- Joins a welded water pipe to a removable swivel housing on a fire water cannon.
- Datum: the joint face, z positive toward the pipe.
- Pipe: stainless elbow, 133 × 4 mm, its end at z 3, to be welded on.
- Housing: 186 mm face. Its bore is 129.8 mm wide for the first 3.2 mm, then 126 mm. A 1 mm thrust ring lies in it at z −6 to −5 and must be held there.
- O-ring: 125.7 × 2.5 mm, in the housing's wider mouth.
- The housing's twelve M6 screws stand on a 159 mm circle, the first at 15°, and reach z 5.
- Waterway in the housing: 110 mm.
- Load: 1.6 MPa of water, 21 kN parting the joint, and a bending moment of 1.3 kN m.
- Outdoors, fresh water.
- Volume: 600 a year.

It must weld to the elbow and stay tight, so it is stainless 304, turned from hollow bar. Its holes are drilled in a jig after welding, when the metal has finished moving.

A 125.7 mm pilot reaches z −5. It centres the housing, traps the thrust ring and forms the inner wall for an O-ring in the housing's wider mouth. The waterway opens from 110 to 120 mm toward the elbow.

The elbow sits in a 136 mm socket, wide enough for a pipe at the top of its tolerance. The socket's lip is bevelled for the weld.

The worst screw carries 21 / 12 + 4 × 1.3 / (12 × 0.159) = 4.5 kN. To keep the joint shut, each screw must be tightened beyond that, to about 6 kN, and the flange's thread bears it. Over 5 mm, an M6 thread has some 61 mm² to shear, so the stress is 98 MPa. 304 shears off at about 300 MPa, so the thread holds. The holes are blind, with 1.5 mm left under the drill point in the 12 mm flange, so they open no leak.

The model, in CadQuery:

```python
"""Loop flange."""

import math
import cadquery as cq

BREAK = 0.5  # bevel on the square outer corners
BLEND = 3  # height of the socket's lip above the flange


def polar(radius, angle):
    return radius * math.cos(math.radians(angle)), radius * math.sin(math.radians(angle))


def bolt_circle(d, count, first=0):
    return [polar(d / 2, first + 360 * k / count) for k in range(count)]


WATERWAY = 110  # bore of the swivels
PAIR_D = 186
PAIR_PILOT = 5
PIPE_D = 133
PAIR_SEAL = 125.7
PAIR_SCREWS = bolt_circle(159, 12, 15)
PIPE_SEAT = 3  # the elbow ends this far from the flange pair's seam
ELBOW_SOCKET, LOOP_FLANGE_T = PIPE_D + 3, 12  # the socket takes an elbow at the top of its tolerance; its lip is bevelled for the weld
TAP_D, TAP_PITCH, TAP_DEPTH, TAP_POINT = 6, 1, 6.6, 140

# The half section, up the outside and down the bore, with its square outer corners broken
flange = (
    cq.Workplane("XZ")
    .polyline([
        (PAIR_SEAL / 2 - BREAK, -PAIR_PILOT),
        (PAIR_SEAL / 2, -PAIR_PILOT + BREAK),
        (PAIR_SEAL / 2, 0),
        (PAIR_D / 2 - BREAK, 0),
        (PAIR_D / 2, BREAK),
        (PAIR_D / 2, LOOP_FLANGE_T - BREAK),
        (PAIR_D / 2 - BREAK, LOOP_FLANGE_T),
        ((ELBOW_SOCKET + 12) / 2, LOOP_FLANGE_T),
        ((ELBOW_SOCKET + 5) / 2, LOOP_FLANGE_T + BLEND),
        ((ELBOW_SOCKET + 3) / 2, LOOP_FLANGE_T + BLEND),
        (ELBOW_SOCKET / 2, LOOP_FLANGE_T - 4),
        (ELBOW_SOCKET / 2, PIPE_SEAT),
        ((WATERWAY + 10) / 2, PIPE_SEAT),
        (WATERWAY / 2, -PAIR_PILOT),
    ])
    .close()
    .revolve(360, (0, 0, 0), (0, 1, 0))
)

# A blind tapped hole is drilled three pitches deeper.
drill_r = (TAP_D - TAP_PITCH) / 2
drill_depth = TAP_DEPTH + 3 * TAP_PITCH
tapped_hole = (
    cq.Workplane("XZ")
    .polyline([
        (0, 0),
        (TAP_D / 2, 0),
        (TAP_D / 2, TAP_DEPTH),
        (drill_r, TAP_DEPTH),
        (drill_r, drill_depth),
        (0, drill_depth + drill_r / math.tan(math.radians(TAP_POINT / 2))),
    ])
    .close()
    .revolve(360, (0, 0, 0), (0, 1, 0))
    .val()
)
holes = cq.Workplane("XY").pushPoints(PAIR_SCREWS).eachpoint(lambda loc: tapped_hole.moved(loc))

result = flange.cut(holes)
```
